Gear case that also carries a stone feeder, 60 a year. Origin: wheel axis, top face; depths count down.

- A feeder base lies on top. Its spigot, 94.96 mm across and 1.5 mm deep, must be held true to the motor. M3 threads at (36, ±43) and (52, ±33).
- Wheel: 92 mm across, 10 to 15 mm deep; its 18 mm hub reaches 23 mm.
- Pinion: 20 mm across, at (54, 0), down to 15.5 mm.
- NEMA 17 motor below, face 20 mm deep: pilot 22 mm, M3 on a 31 mm square.
- M8 x 1 index switch at (15, 25), 1 mm under the wheel.
- A hanger seats on the top plane, y = 121 to 136: M5 threads at x = 14 and 34, 4 mm dowels at x = 4 and 44, standing out 8 mm, all at y = 128.5.
- A nozzle strikes with 56 N at (-30, -52). Sink there: under 0.1 mm.

Gear mesh depends on the distance between spigot and motor pilot. I cut both seats, the gears' room and the dowel holes in one set-up, from 6061 plate. The room's bore, 95 mm, is itself the spigot's seat and clears the wheel by 1.5 mm.

The floor is 4 mm thick. Motor screws are countersunk into it from inside, so the gears pass over their heads.

The arm to the hanger is part of the case and solid, 51 mm wide and the full 20 mm thick. Under 56 N it bends and twists by about 0.04 mm at the nozzle's place. At 10 mm thick it would bend eight times as much, over the limit. A 6 mm radius leads from case to arm.

One dowel enters a round hole, the other a slot that points at it, so small errors in pitch do not jam them.

CAD program (build123d, mm):

```python
"""Right case. z = 0 lies 10 mm above its top face: the top is at z = -10, the underside at z = -30."""

import math
from build123d import *

DOWN = (0, 0, -1)
SIDES = (-1, 1)
CLEAR = {3: 3.4, 4: 4.5, 5: 5.5, 6: 6.6, 8: 9.0}
BEAM_TUBE = (100, 150, 5, 10)
BEAM_Y = 250
BEAM_FACE = BEAM_Y - BEAM_TUBE[0] / 2
NEMA_17 = dict(a=42, bolts=31, pilot=22, shaft=5, out=18, flange=8, m=3)
SLIP = 0.02
DOWEL, DOWEL_DEEP = (4, 16), 10  # ISO 2338 m6 in reamed H7 holes
DOWEL_SLOT = (6, DOWEL[0] + SLIP)  # the second dowel of a pair goes into a slot that points at the first
BACK_T = 12
BACK_FACE = BEAM_FACE - BACK_T
HANGER_T = 15
POCKET_R = 60
PICK_X = -30
FEEDER_Y = math.sqrt(POCKET_R**2 - PICK_X**2)
BASE_UNDER = -10
MODULE = 1
WHEEL_TEETH = 90
PINION_TEETH = 18
INDEX_AT = (15, 25)
GEAR_CENTRES = MODULE * (WHEEL_TEETH + PINION_TEETH) / 2
CASE_R = 50.5
CASE_END = 78
CASE_UNDER = -30
CASE_FLOOR = 4
CASE_ARM = (-2, 49)
GEAR_ROOM, CASE_FILLET = CASE_R - 3, 6
CASE_SCREWS = [(x, s * y) for x, y in ((36, 43), (52, 33)) for s in SIDES]
CASE_BOLTS, CASE_DOWELS = ([(x, BACK_FACE - HANGER_T / 2 - FEEDER_Y) for x in xs] for xs in ((14, 34), (44, 4)))
BASE = (Align.CENTER, Align.CENTER, Align.MIN)


def square(pitch):
    return [(x * pitch / 2, y * pitch / 2) for x in SIDES for y in SIDES]


def outline(points):
    """A face through corner points; a third number rounds that corner."""
    spots, runs = [Vector(*p[:2]) for p in points], []
    for k, p in enumerate(spots):
        r = points[k][2] if len(points[k]) > 2 else 0
        a, b = (spots[k - 1] - p).normalized(), (spots[(k + 1) % len(spots)] - p).normalized()
        half = math.radians(a.get_angle(b)) / 2
        runs.append((p + a * (r / math.tan(half)), p + (a + b).normalized() * (r / math.sin(half) - r), p + b * (r / math.tan(half))) if r else (p,))
    edges = []
    for run, following in zip(runs, runs[1:] + runs[:1]):
        if len(run) == 3:
            edges.append(Edge.make_three_point_arc(*run))
        if (following[0] - run[-1]).length > 1e-6:
            edges.append(Edge.make_line(run[-1], following[0]))
    return Face(Wire(edges))


def prism(face, plane, start, end, mode=Mode.ADD):
    """Extrudes a sketch, laid on the plane, from start to end along the plane's normal."""
    extrude(plane.offset(start) * face, end - start, dir=plane.z_dir, mode=mode)


def rods(d, spots, way, length, mode=Mode.ADD):
    with Locations(*(Plane(p, z_dir=way) for p in spots)):
        Cylinder(d / 2, length, align=BASE, mode=mode)


def holes(d, spots, way, depth):
    rods(d, spots, way, depth, Mode.SUBTRACT)


def countersunk(m, spots, way, depth, head=None):
    """Clearance holes for ISO 10642 screws."""
    holes(CLEAR[m], spots, way, depth)
    r = (head or 2.24 * m) / 2
    with Locations(*(Plane(p, z_dir=way) for p in spots)):
        Cone(r, CLEAR[m] / 2, r - CLEAR[m] / 2, align=BASE, mode=Mode.SUBTRACT)


def rounded_box(w, h, r):
    return outline([(x * w / 2, y * h / 2, r) for x, y in ((-1, -1), (1, -1), (1, 1), (-1, 1))])


def slot(x, y, length, width, upright=False):
    return rounded_box(*((width, length) if upright else (length, width)), width / 2).moved(Location((x, y)))


def dowel_slot(first, second):
    angle = math.degrees(math.atan2(second[1] - first[1], second[0] - first[0]))
    return slot(0, 0, *DOWEL_SLOT).moved(Location(second, angle))


ALONG_Z = Plane.XY

r, (a, b), reach = CASE_R, CASE_ARM, BACK_FACE - FEEDER_Y
floor = CASE_UNDER + CASE_FLOOR
with BuildPart() as p:
    prism(outline([(-r, -r, r), (CASE_END, -r, 38), (CASE_END, r, 22), (b, r, CASE_FILLET), (b, reach, 2), (a, reach, 2), (a, r, CASE_FILLET), (-r, r, r + a - CASE_FILLET)]),
        ALONG_Z, CASE_UNDER, BASE_UNDER)
    with BuildSketch(Plane.XY.offset(floor)):  # the gears' room
        Circle(GEAR_ROOM)
        with Locations((GEAR_CENTRES - 5, 0)):
            RectangleRounded(50, 42, 6)
    extrude(amount=BASE_UNDER - floor, mode=Mode.SUBTRACT)
    holes(20, [(0, 0, floor)], DOWN, CASE_FLOOR)
    holes(NEMA_17["pilot"] + 0.1, [(GEAR_CENTRES, 0, floor)], DOWN, CASE_FLOOR)  # NEMA 17
    countersunk(3, [(GEAR_CENTRES + x, y, floor) for x, y in square(NEMA_17["bolts"])], DOWN, CASE_FLOOR)
    holes(8, [(*INDEX_AT, floor)], DOWN, CASE_FLOOR)  # M8 x 1 for the index switch
    holes(CLEAR[3], [(x, y, BASE_UNDER) for x, y in CASE_SCREWS], DOWN, BASE_UNDER - CASE_UNDER)
    holes(CLEAR[5], [(x, y, BASE_UNDER) for x, y in CASE_BOLTS], DOWN, BASE_UNDER - CASE_UNDER)
    holes(DOWEL[0], [(*CASE_DOWELS[0], BASE_UNDER)], DOWN, DOWEL_DEEP)  # a hole and a slot for the hanger's dowels
    prism(dowel_slot(*CASE_DOWELS), ALONG_Z, BASE_UNDER - DOWEL_DEEP, BASE_UNDER, Mode.SUBTRACT)

result = p.part
```
